The forearm of a five-axis robot carries the wrist from both sides and hides the wrist's motor and cables. Datum: elbow axis and middle plane; x to the rear, z up.

- Elbow drive: output face at y = -44, 23 mm spigot, eight M4 on 30 mm; body 62 mm across outside it. At +y a 45 x 58 x 7 bearing runs on a hollow stub, through which a 14 mm harness enters. The upper arm's cheeks stand at y = ±67.
- Stop: a 10 mm peg at radius 38 reaches in to y = 54. Travel 160°; 10 mm cube buffers, 5 kN.
- Wrist: centre at x = -128, z = 96; 54 mm wide, radius 45, pitching ±90°. Its drive needs a 58 mm bore and a seat at y = -44; its air joint a 52 mm bore and a seat at y = 35.
- Pitch motor: 25 mm square, 70 long, 225 mm behind the wrist, belt on the -y side.
- Also on the +y side: an 8 mm stop pin for the wrist, 35.5 mm behind its axis; on the tail a plate with two air unions and a socket, centred at x = 60, z = 116, which needs a 58 x 20 mm window.

Elbow torque peaks at 37 N m. IP30; 600 a year.

This link is mostly an empty box with four accurate bores. Sand casting in A356 gives the box at a modest pattern cost. One core forms the inside and another the fork's gap; the seats are then milled from both sides.

The body is 130 mm wide, 2 mm clear of each cheek, with 4.5 mm walls. The fork's gap is 57 mm, so the wrist has 1.5 mm on each side. Both fork cheeks are hollow and open outward: one for the belt, the other for cables and air. Separate covers close them.

The elbow drive's pilot and the opposite bearing's seat are bored in one line. A curved track beside the bearing takes the stop peg, with a milled seat for each buffer.

The tail houses the pitch motor, since the fork's cheeks are too narrow for it. A hatch below gives access, and a cast bar across the inside holds the harness. The wrist seat on the belt side, 15.5 mm thick, and the elbow bearing's boss, 15 mm, cool slowly, so they get chills, and the first castings are X-rayed.

The model, in build123d:

```python
"""Forearm."""

import math
from collections import namedtuple
from functools import cache
from build123d import *

WRIST_X, WRIST_Z = -128, 96  # the wrist centre from the elbow: 160 away
ELBOW_RANGE = (-20, 140)  # from straight, whose tail meets the upper arm near -27
OVERRUN = 1  # from the end of a range to its buffer
STRAIGHT = math.degrees(math.atan2(-WRIST_X, WRIST_Z))
BODY_Y = 65
NOSE_R, BOSS_R, FORK_Y, FORK_ROOT, EDGE = 47, 50, 28.5, -61, 6
TOP_Z, BELLY_Z, CHEEK_SEAT_Y = WRIST_Z + NOSE_R, WRIST_Z - NOSE_R, BODY_Y - EDGE
TOP_KINK, TAIL_EDGE = 80, 2  # where the top begins to fall, and the round of its edges at the tail
TAIL = [(172, 137), (174, 95), (173, 51)]
SEAM_X, GROOVE = -64, 3.5  # the seam behind each cheek cover, and the width of the seams
PANEL_AT, PANEL_TILT = (70, 32), 7  # front corner and slope of the rear panel's seat
PANEL, SEAT_ENDS = [(0, 0), (85, 0), (64, -20), (-11, -20)], (-2.7, 83)  # its side, along and across the seat
WALL = 4.5
SHELL = 2.5
TIGHT = 0.01
BALL_695 = (5, 13, 4)
BALL_6809 = (45, 58, 7)
Gear = namedtuple("Gear", "size od length out proud out_pcd out_screw out_n pcd spigot spigot_h floor seat bearing")
GEAR_17 = Gear(17, 62, 24, 40, 2.5, 30, 4, 8, 55, 49, 1.5, 13.2, 20.5, BALL_695)
OUT_SPIGOT = (23, 5)
Tooth = namedtuple("Tooth", "pitch width back land form groove face flange")
GT2 = Tooth(2, 6, 0.38, 0.25, ((0.22, 0.7), (0.48, 0.47), (0.64, 0)), (0.75, 1.3, 1.12, 0.5), 7, 1)
Belt = namedtuple("Belt", "tooth driven driver teeth")
PITCH_BELT = Belt(GT2, 30, 20, 250)
PITCHES = {2.5: 0.45, 3: 0.5, 4: 0.7, 5: 0.8, 8: 1.25, 10: 1.5}
CLEARANCE = {2.5: 2.9, 3: 3.4, 4: 4.5, 5: 5.5, 8: 9}
COUNTERBORES = {2.5: 5.3, 3: 6.4, 4: 8}  # a head has twice the room that its shank has
WASHERS = {3: (6, 0.5), 4: (9, 0.8), 5: (10, 1)}  # ISO 10644
Stop = namedtuple("Stop", "r peg track seat depth block give")
ARM_STOP = Stop(38, 10, 11, 12, 11.5, (10, 10), 3)  # shoulder and elbow, 75 Shore D: 4.5 J with the arm's fall, and 5 kN
PITCH_STOP_R = 35.5
STOP_SHANK = 8
STOP_HEAD = (10, 1.5)
MASTER_D = 4
MASTER_DEPTH = 5
ELBOW_MASTER = 90
ROOM_Y = (-19, 50)
MOUTH_Y = 68
Mount = namedtuple("Mount", "bore well length out raised out_pcd out_screw out_n pcd n cap_pcd cap_n")
ELBOW_MOUNT = Mount(63, 66, GEAR_17.length, GEAR_17.out, 1, GEAR_17.out_pcd, GEAR_17.out_screw, GEAR_17.out_n, GEAR_17.pcd, 8, 70, 8)
TAB_H = 10
RING_Y = 35
PITCH_CAP_Y = 44
PITCH_CAP_D = 58
PITCH_CAP_PCD = 67
RING_D = 52
RING_PCD = 70
HATCH, HATCH_AT = (72, 101), 42  # the opening under the rear panel
PITCH_MOTOR_V = 42
FRAME_Y = 57
PANEL_SCREWS, FOREARM_EARTH = [(u, y) for u in (8, 59) for y in (-55, 55)], (33, 56)
SERVICE_AT = (60, 116)
SERVICE_WINDOW = (58, 20)
SERVICE_SCREWS = (-34, 34)
TONGUE, REBATE_CUTTER = (4, 64), (20, 3)  # the cheek covers hook into a milled rebate
CHEEK_SCREWS, TIE_BAR, CLIP_BOSS, CLIP_BOSS_Y, TIE_D = (-104, -78), (14, 66), (-78, WRIST_Z), 50, 9


def outline(points, plane=Plane.XY):
    """A polygon; a third number rounds that corner."""
    with BuildSketch(plane) as sketch:
        with BuildLine():
            Polyline([p[:2] for p in points], close=True)
        make_face()
        for p in points:
            if len(p) > 2:
                fillet(sketch.vertices().sort_by_distance((*p[:2], 0))[0], p[2])
    return sketch.sketch


def side(y):
    """The plane of a side view, at y."""
    return Plane.XZ.offset(-y)


def across(sketch, y0, y1, mode=Mode.ADD, taper=0):
    """Extrudes a side view from y0 to y1."""
    return extrude(side(y0) * sketch, amount=abs(y1 - y0), dir=(0, y1 - y0, 0), taper=taper, mode=mode)


def disc(d, at=(0, 0)):
    with BuildSketch() as sketch:
        with Locations(at):
            Circle(d / 2)
    return sketch.sketch


def polar(r, angle, about=(0, 0)):
    return about[0] + r * math.cos(math.radians(angle)), about[1] + r * math.sin(math.radians(angle))


def touch(point, r, about=(0, 0), way=1):
    """Where a line from the point touches a circle."""
    dx, dy = point[0] - about[0], point[1] - about[1]
    return polar(r, math.degrees(math.atan2(dy, dx) + way * math.acos(r / math.hypot(dx, dy))), about)


def on_seat(u, v):
    """A point of the forearm's side view, from its place along and across the rear panel's seat."""
    return polar(v, PANEL_TILT + 90, polar(u, PANEL_TILT, PANEL_AT))


def ring(pcd, n, start=0, about=(0, 0)):
    return [polar(pcd / 2, start + k * 360 / n, about) for k in range(n)]


def corners(w, h, about=(0, 0)):
    return [(about[0] + i * w / 2, about[1] + j * h / 2) for i, j in ((-1, -1), (1, -1), (1, 1), (-1, 1))]


def pad(w, h, r, about=(0, 0)):
    return outline([(*p, r) if r else p for p in corners(w, h, about)])


def arc_slot(r, width, angles, about=(0, 0)):
    with BuildSketch() as slot:
        SlotArc(Edge.make_circle(r, Plane((*about, 0)), *angles), width)
    return slot.sketch


Track = namedtuple("Track", "groove seats blocks")


def stop_track(stop, peg, travel, about=(0, 0)):
    """The groove in which a peg at that angle runs; past each end of its travel a block's seat, and the angle at which the block stands."""
    ends, length = (peg + travel[0] - OVERRUN, peg + travel[1] + OVERRUN), stop.block[1]
    faces, blocks = ([end + way * math.degrees(math.asin(ahead / 2 / stop.r)) for way, end in zip((-1, 1), ends)] for ahead in (stop.peg, stop.peg + length))
    seats = [Pos(*about) * Rot(0, 0, angle) * pad(stop.seat, length + 3, 0.6 + stop.seat / 8, (stop.r, -way * 1.5)) for way, angle in zip((-1, 1), blocks)]
    return Track(arc_slot(stop.r, stop.track, faces, about), seats, blocks)


Holes = namedtuple("Holes", "places d depth blind tap tap_depth bore sink ream", defaults=(False, 0, 0, None, 0, False))


def on_bottom(z, points):
    return [Pos(x, y, z) * Rot(180, 0, 0) for x, y in points]


def on_side(y, points):
    return [Pos(x, y, z) * Rot(-math.copysign(90, y), 0, 0) for x, z in points]


def tapped(places, m, depth, blind=False):
    return Holes(places, round(m - PITCHES[m], 2), depth + 3 * PITCHES[m] * blind, blind, m, depth)


def cleared(places, m, depth, sunk=0, countersunk=False):
    return Holes(places, CLEARANCE[m], depth, bore=(COUNTERBORES[m], sunk) if sunk else None, sink=2.24 * m * countersunk)


def drill(*patterns):
    """Cuts each pattern: counterbore or countersink, thread at its major diameter, bore and drill point."""
    for h in patterns:
        mouth = (h.tap or h.d) / 2
        steps = [(h.bore[0] / 2, 0), (h.bore[0] / 2, h.bore[1]), (mouth, h.bore[1])] if h.bore else [(h.sink / 2, 0), (mouth, h.sink / 2 - mouth)] if h.sink else [(mouth, 0)]
        steps += [(mouth, h.tap_depth), (h.d / 2, h.tap_depth), (h.d / 2, h.depth)] if h.tap and h.blind else [(mouth, h.depth)]
        with BuildPart(mode=Mode.PRIVATE) as cutter:
            revolve(outline([(r, -z) for r, z in [(0, 0), *steps, (0, h.depth + 0.3 * h.d * h.blind)]], Plane.XZ), Axis.Z)
        with Locations(*h.places):
            add(cutter.part, mode=Mode.SUBTRACT)


def pitch_radii(belt):
    return [n * belt.tooth.pitch / (2 * math.pi) for n in (belt.driven, belt.driver)]


def span(belt):
    """Distance between the pulleys, and the slant of the belt's runs in radians."""
    r1, r2 = pitch_radii(belt)
    slant = 0
    for _ in range(8):
        centres = (belt.teeth * belt.tooth.pitch - math.pi * (r1 + r2) - 2 * slant * (r1 - r2)) / (2 * math.cos(slant))
        slant = math.asin((r1 - r2) / centres)
    return centres, slant


SEAT = Pos(PANEL_AT[0], 0, PANEL_AT[1]) * Rot(0, -PANEL_TILT, 0)
WRIST_ON_SEAT = (SEAT.inverse() * Pos(WRIST_X, 0, WRIST_Z)).position
PITCH_MOTOR_U = WRIST_ON_SEAT.X + math.sqrt(span(PITCH_BELT)[0] ** 2 - (WRIST_ON_SEAT.Z - PITCH_MOTOR_V) ** 2)


@cache
def forearm_view(wall=0):
    heel = on_seat(PANEL[3][0] - 4, PANEL[3][1])
    instep = touch(heel, BOSS_R, way=0)
    with BuildSketch() as view:
        with BuildLine():
            ThreePointArc((WRIST_X, BELLY_Z), (WRIST_X - NOSE_R, WRIST_Z), (WRIST_X, TOP_Z))
            Polyline((WRIST_X, TOP_Z), (TOP_KINK, TOP_Z), TAIL[0])
            ThreePointArc(*TAIL)
            Polyline(TAIL[-1], on_seat(PANEL[1][0] + 3, GROOVE), on_seat(-2, GROOVE), heel, instep)
            ThreePointArc(instep, (0, -BOSS_R), (-BOSS_R, 0))
            Polyline((-BOSS_R, 0), (-BOSS_R, BELLY_Z), (WRIST_X, BELLY_Z))
        make_face()
        if wall:
            offset(amount=-wall, kind=Kind.INTERSECTION)
        for corner in (TAIL[0], (-BOSS_R, BELLY_Z), instep, *([TAIL[-1], heel] if wall else [])):
            fillet(view.vertices().sort_by_distance((*corner, 0))[0], 3.5)
    return view.sketch


def nose_view(inset, back, at=(WRIST_X, WRIST_Z)):
    """The round end of the fork and its straight run, as far back as asked."""
    r, (x, z) = NOSE_R - inset, at
    with BuildSketch() as view:
        with BuildLine():
            ThreePointArc((x, z - r), (x - r, z), (x, z + r))
            Polyline((x, z + r), (back, z + r), (back, z - r), (x, z - r))
        make_face()
    return view.sketch


def forearm_rounds(wall=0):
    """The long top edges are rounded; outside, the rounds taper where the tail falls away."""
    y, fall = BODY_Y - wall, (TOP_Z - TAIL[0][1]) / (TAIL[0][0] - TOP_KINK)
    past = TAIL[1][0] + 2

    def section(x, r):
        z = TOP_Z - wall - fall * (x - TOP_KINK)
        return outline([(-y, -BOSS_R - 5), (y, -BOSS_R - 5), (y, z, r), (-y, z, r)], Plane.YZ.offset(x))

    kink, tail = section(TOP_KINK, EDGE - wall), section(past, TAIL_EDGE)
    with BuildPart() as rounds:
        extrude(kink, amount=300, dir=(-1, 0, 0), both=bool(wall))
        if not wall:
            loft([kink, tail], ruled=True)
    return rounds.part


def neck_view(stock=0):
    """The seat of the rear panel, and the floor of the groove round it."""
    front, back = SEAT_ENDS
    return outline([on_seat(*p) for p in ((front, -3.2), (front, -stock), (back, -stock), (back, 6), (-16, 6), (-16, -17), (-10.5, -17))])


@cache
def forearm_skin():
    with BuildPart() as forearm:
        across(forearm_view(), -BODY_Y, BODY_Y)
        add(forearm_rounds(), mode=Mode.INTERSECT)
        across(neck_view(), SHELL - BODY_Y, BODY_Y - SHELL)
        across(outline([(-180, 40), (FORK_ROOT, 40), (FORK_ROOT, 150), (-180, 150)]), -FORK_Y, FORK_Y, Mode.SUBTRACT)
    return forearm.part


WEB_H = 6.5
TRACK_Y = BODY_Y - ARM_STOP.depth


def face_y(mount):
    return MOUTH_Y - mount.length


def spot_face(mount):
    return mount.out_pcd + WASHERS[mount.out_screw][0] + 1


def output_holes(mount, about):
    return cleared(on_side(-face_y(mount), ring(mount.out_pcd, mount.out_n, 0, about)), mount.out_screw, WEB_H)


def master_hole(y, spot):
    return Holes(on_side(y, [spot]), MASTER_D, MASTER_DEPTH, True, ream=True)


def hinge_seats(mount, about, track):
    """What a shoulder or elbow joint needs in the inner link: the reducer's well, its pilot and the bearing's seat in one line, and the stop's track."""
    across(disc(mount.well, about), -BODY_Y, mount.raised - face_y(mount), Mode.SUBTRACT)
    across(disc(mount.out, about), mount.raised - face_y(mount), -face_y(mount))
    drill(Holes(on_side(-face_y(mount), [about]), OUT_SPIGOT[0], WEB_H, sink=OUT_SPIGOT[0] + 0.8))
    across(disc(spot_face(mount), about), WEB_H - face_y(mount), 0, Mode.SUBTRACT)
    drill(Holes(on_side(BODY_Y, [about]), BALL_6809[1] - TIGHT, BALL_6809[2], sink=BALL_6809[1] + 1))
    across(disc(BALL_6809[1] - 4, about), BODY_Y, ROOM_Y[1] - 1, Mode.SUBTRACT)
    for cut in (track.groove, *track.seats):
        across(cut, BODY_Y, TRACK_Y, Mode.SUBTRACT)


J5 = (WRIST_X, WRIST_Z)
SPOT_D, SKIRT_Y, REBATE_Y = 82, CHEEK_SEAT_Y - TAB_H / 2, CHEEK_SEAT_Y + SHELL + 0.2
FRAME_SCREWS = [PITCH_MOTOR_U - 8, PITCH_MOTOR_U + 8]
FOREARM_HOLES = {
    "elbow output": output_holes(ELBOW_MOUNT, (0, 0)),
    "pitch cap": tapped(on_side(-PITCH_CAP_Y, ring(PITCH_CAP_PCD, 4, 45, J5)), 3, 8, blind=True),
    "air ring": tapped(on_side(RING_Y, ring(RING_PCD, 4, 45, J5)), 3, RING_Y - FORK_Y),
    "stop pin": Holes(on_side(RING_Y, [polar(PITCH_STOP_R, 0, J5)]), STOP_SHANK, RING_Y - FORK_Y, bore=(STOP_HEAD[0] + 0.5, STOP_HEAD[1]), ream=True),
    "pitch mastering": Holes(on_side(RING_Y, [polar(PITCH_STOP_R, 180, J5)]), MASTER_D, RING_Y - FORK_Y, ream=True),
    "elbow mastering": master_hole(BODY_Y, polar(ARM_STOP.r, 90 + STRAIGHT - ELBOW_MASTER)),
    "service plate": tapped(on_side(BODY_Y, [(SERVICE_AT[0] + x, SERVICE_AT[1]) for x in SERVICE_SCREWS]), 3, WALL),
    "earth": tapped([SEAT * p for p in on_bottom(0, [FOREARM_EARTH])], 4, GROOVE + WALL),
    "lead clip": tapped(on_side(CLIP_BOSS_Y, [CLIP_BOSS]), 4, 9, blind=True),
    "cheek covers": tapped(on_bottom(BELLY_Z + SHELL, [(x, way * SKIRT_Y) for way in (-1, 1) for x in CHEEK_SCREWS]), 3, 6.5),
    "hatch": tapped([SEAT * p for p in on_bottom(0, PANEL_SCREWS + [(u, -FRAME_Y) for u in FRAME_SCREWS])], 3, GROOVE + WALL),
}


def elbow_track():
    return stop_track(ARM_STOP, 270, (STRAIGHT - ELBOW_RANGE[1], STRAIGHT - ELBOW_RANGE[0]))


def cheek_bosses():
    with BuildSketch() as bosses:
        with Locations(*[(x, BELLY_Z + 3) for x in CHEEK_SCREWS]):
            Circle(6)
    return bosses.sketch


def cheek_pocket(back):
    with BuildSketch() as pocket:
        add(nose_view(WALL, back))
        add(cheek_bosses(), mode=Mode.SUBTRACT)
    return pocket.sketch


def forearm_room(reach=BODY_Y):
    inner = BODY_Y - WALL
    with BuildPart() as room:
        across(forearm_view(WALL), -inner, inner)
        fillet(room.edges().filter_by(Plane.XZ), 3)
        across(outline([(-180, 40), (FORK_ROOT + WALL, 40), (FORK_ROOT + WALL, 150), (-180, 150)]), -BODY_Y, BODY_Y, Mode.SUBTRACT)
        for floor in (-PITCH_CAP_Y - 1.5, RING_Y + 1.5):
            across(cheek_pocket(FORK_ROOT + WALL), floor, math.copysign(inner, floor))
        across(pad(30, 2 * (NOSE_R - WALL), 4, (FORK_ROOT + WALL - 11, WRIST_Z)), -FORK_Y - 6, -inner)
        across(cheek_bosses(), -FORK_Y, -BODY_Y, Mode.SUBTRACT)  # the cover's screws go into these
        add(forearm_rounds(WALL), mode=Mode.INTERSECT)
        for way in (-1, 1):
            across(cheek_pocket(SEAM_X), way * 50, way * reach)
        across(disc(ELBOW_MOUNT.well + 10), -BODY_Y, WEB_H + 1.5 - face_y(ELBOW_MOUNT), Mode.SUBTRACT)  # the elbow reducer's well
        across(disc(2 * BOSS_R - 4), ROOM_Y[1], BODY_Y, Mode.SUBTRACT)  # the bearing's boss
        across(disc(TIE_D, TIE_BAR), -BODY_Y, BODY_Y, Mode.SUBTRACT)  # the harness is tied to this
        across(disc(TIE_D, CLIP_BOSS), FORK_Y, CLIP_BOSS_Y + 1.5, Mode.SUBTRACT)
    return room.part


def hatch():
    return SEAT * pad(*HATCH, 6.5, (HATCH_AT, 0))


def skirt_rebate():
    return outline([(-160, 35), (SEAM_X, 35), (SEAM_X, BELLY_Z + SHELL, 2.2), (-160, BELLY_Z + SHELL)])


def tongue_line():
    """The way of the cutter that undercuts the wall behind a cheek cover."""
    return [(SEAM_X + TONGUE[0] + 1 - REBATE_CUTTER[0] / 2, WRIST_Z + way * (TONGUE[1] / 2 - 3)) for way in (-1, 1)]


def tongue_rebate():
    with BuildSketch() as rebate:
        SlotCenterPoint((tongue_line()[0][0], WRIST_Z), tongue_line()[0], REBATE_CUTTER[0])
    return rebate.sketch


def service_window():
    return pad(*SERVICE_WINDOW, 6.5, SERVICE_AT)


with BuildPart() as forearm:
    add(forearm_skin())
    add(forearm_room(), mode=Mode.SUBTRACT)
    extrude(hatch(), amount=GROOVE + WALL + 1, mode=Mode.SUBTRACT)
    for way, seat, bore in ((-1, PITCH_CAP_Y, PITCH_CAP_D), (1, RING_Y, RING_D)):
        across(nose_view(-1, SEAM_X), way * CHEEK_SEAT_Y, way * BODY_Y, Mode.SUBTRACT)
        across(skirt_rebate(), way * CHEEK_SEAT_Y, way * (CHEEK_SEAT_Y - TAB_H - 0.3), Mode.SUBTRACT)
        across(tongue_rebate(), way * REBATE_Y, way * (REBATE_Y - REBATE_CUTTER[1]), Mode.SUBTRACT)
        across(disc(SPOT_D, J5), way * seat, way * BODY_Y, Mode.SUBTRACT)
        drill(Holes(on_side(way * seat, [J5]), bore, seat - FORK_Y, sink=bore + 1))
    across(disc(TIE_D + 2, CLIP_BOSS), CLIP_BOSS_Y, CHEEK_SEAT_Y, Mode.SUBTRACT)
    across(service_window(), BODY_Y - WALL - 1, BODY_Y, Mode.SUBTRACT)
    hinge_seats(ELBOW_MOUNT, (0, 0), elbow_track())
    drill(*FOREARM_HOLES.values())

result = forearm.part
```
